A suction gripper's frame has to be joined to a robot's tool flange. The flange's axis is the origin, and x runs along the frame's first two bars.

- Flange: ISO 9409-1 with an 80 mm bore 8 mm deep, six M10 threads on a 125 mm circle, the first at 30°, and a 10 mm diamond pin at x = 62.5 mm, its head 9.9 mm across and standing 10 mm proud.
- Bars: two slotted profiles, 40 mm wide, lying flat along x and centred 38 mm to either side of the axis. Each is held by M8 screws at x = -15 and 165 mm.
- Load: mouldings of up to 17 kg, centred about 155 mm off the axis, besides the frame.
- The gripper must return to the same place after removal.
- 150 a year.

All six flange screws lie wholly or partly under the bars, so their heads have to disappear. An M10 head is 10 mm high. Sunk 11 mm into a 20 mm plate, it leaves 9 mm of metal beneath.

The plate is 285 x 190 mm. It covers the flange and runs on to x = 200 mm, which carries each bar at two points 180 mm apart. The moulding's moment is 17 x 9.81 x 0.155 = 26 N m, or 340 N across the 76 mm between the bars' screws. That is little for M8 threads through 20 mm of aluminium.

A spigot of 79.96 mm, 6 mm high, centres the plate in the flange's bore, and a reamed 10 mm hole takes the pin. Together they bring the plate back to its place, within 0.05 mm either way at the pin, but alone they wouldn't bring back the gripper. The bars cover the flange screws, so the frame has to come off the plate first, and the 9 mm holes for its M8 screws would let it shift by 0.5 mm either way. Two 5 mm dowels (m6), 20 mm long, bring it back within 0.02 mm either way. They are pressed into the plate at x = -70, y = 52 mm and at x = 185, y = -52 mm, and stand 6 mm proud in the bars' solid corners, with 1.5 mm of metal to either side. The frame's designer is asked for the bars' two holes. Before the dowels go in, and with the frame screwed on, these are drilled and reamed to 5 mm through the plate's own holes, until they run out into the bars' side slots. With the frame off, they are opened to 5.03 mm, so that they slide over the dowels. Each frame then stays with its own plate. Spigot and plate are milled from one piece of 6061-T6 in two set-ups. The two M8 threads at x = -15 mm run out through the spigot's rim and notch it about 3 mm deep. It still centres the plate, but it has only 0.02 mm of play all round, and a burr would jam it. So the notches and the threads' mouths are deburred before it goes into the bore.

The part in CadQuery (millimetres):

```python
"""Gripper plate."""

import cadquery as cq

SLIP = 0.04
DRILL_POINT = 0.3  # of the diameter

TOOL_PCD = 125
TOOL_BORE = 80
TOOL_DOWEL = 10
GRIPPER_PLATE, GRIPPER_PLATE_FROM, GRIPPER_PLATE_TO, GRIPPER_PLATE_HALF = 20, -85, 200, 95
CROSS_BAR_Z = 38
CROSS_BAR_SCREWS = (-15, 165)
FRAME_DOWEL, FRAME_DOWELS = 5, [(-70, 52), (185, -52)]  # they bring the frame back to its place, each in a bar's solid corner
GRIPPER_SPIGOT_HEIGHT = 6


def revolved(profile):
    """The profile (radius, z) turned about z."""
    return cq.Workplane("XZ").polyline(profile).close().revolve(360, (0, 0), (0, 1))


def reamed(d, depth):
    """A reamed blind hole, from z = 0 upwards."""
    core = (d - 0.2) / 2
    return revolved([(0, 0), (d / 2, 0), (d / 2, depth), (core, depth), (0, depth + DRILL_POINT * 2 * core)])


def tapped(d, pitch, drill_d, depth):
    """A tapped hole, from z = 0 downwards."""
    end = -depth - 2 * pitch
    return revolved([(0, 0), (d / 2, 0), (d / 2, -depth), (drill_d / 2, -depth), (drill_d / 2, end),
                     (0, end - DRILL_POINT * drill_d)])


spigot = (
    cq.Workplane("XY")
    .circle((TOOL_BORE - SLIP) / 2)
    .extrude(-GRIPPER_SPIGOT_HEIGHT)
    .faces("<Z").edges().chamfer(1)
)

part = (
    cq.Workplane("XY", origin=(GRIPPER_PLATE_FROM, 0, 0))
    .box(GRIPPER_PLATE_TO - GRIPPER_PLATE_FROM, 2 * GRIPPER_PLATE_HALF, GRIPPER_PLATE, centered=(False, True, False))
    .union(spigot)
    .faces(">Z").workplane(origin=(0, 0, GRIPPER_PLATE))
    .polarArray(TOOL_PCD / 2, 30, 360, 6)
    .cboreHole(11, 17.5, 11)
    .faces(">Z").workplane(origin=(0, 0, GRIPPER_PLATE))
    .pushPoints(FRAME_DOWELS)
    .hole(FRAME_DOWEL)
)

part = part.cut(reamed(TOOL_DOWEL, 12).translate((TOOL_PCD / 2, 0, 0)))

# two of them notch the spigot's rim, which is then deburred
cross_bar_hole = tapped(8, 1.25, 6.8, GRIPPER_PLATE + 3)
for x in CROSS_BAR_SCREWS:
    for y in (-CROSS_BAR_Z, CROSS_BAR_Z):
        part = part.cut(cross_bar_hole.translate((x, y, GRIPPER_PLATE)))

result = part
```
